Around the slotless winding of a small motor, a stack 150 mm long carries the magnets' flux from pole to pole; this is one sheet of it, and 120,000 are needed a year. The rotor has six poles and turns at 13,500 rpm, and the field through the winding is about 0.25 T. Each sheet fits between the winding's insulating liner, 38.9 mm outside, and a housing bored to 49.0 mm, into which the finished stack slides cold with epoxy. A fixed pin of 2 mm diameter points inward from the housing, with its tip 23.0 mm from the axis; the stack slides along it and is kept from turning by it.

The flux alternates at 675 Hz, so the shell is built from thin sheets to hold down eddy currents: M400-50A, 0.5 mm thick, 300 to a stack. At 120,000 a year a press tool is the natural choice.

The ring is 39 mm inside and 48.9 mm outside, which leaves 0.05 mm a side for glue at both faces. Its 4.95 mm width takes half a pole's flux, 0.25 x 10.2 / 4.95 = 0.5 T, far from saturation.

One notch, 2.2 mm wide, runs on the pin with 0.1 mm a side. Its floor is 22.7 mm from the axis, 0.3 mm below the pin's tip, and 3.2 mm of steel remains there, at about 0.8 T. The same notch lines the sheets up on a mandrel. Its inner corners have a 0.4 mm radius, which spares the punch.

The model, in CadQuery:

```python
"""Lamination."""

import cadquery as cq

BODY_D = 56
AXIS_Z = BODY_D / 2
LAMINATION = (39, 48.9, 0.5)
STATOR_PIN_D = 2
STATOR_PIN_L = 5
CLEAT_W, CLEAT_FLOOR, CLEAT_R = STATOR_PIN_D + 0.2, AXIS_Z - STATOR_PIN_L - 0.3, 0.4  # lines the stack up, and runs on that pin
sizes = LAMINATION

bore, outside, thickness = sizes
cleat = (
    cq.Workplane("XY", origin=(CLEAT_FLOOR, 0, 0))
    .box(2 * CLEAT_W, CLEAT_W, thickness, centered=(False, True, False))
    .edges("|Z")
    .fillet(CLEAT_R)
)
notched = (
    cq.Workplane("XY")
    .circle(outside / 2)
    .circle(bore / 2)
    .extrude(thickness)
    .cut(cleat)
)

result = notched
```
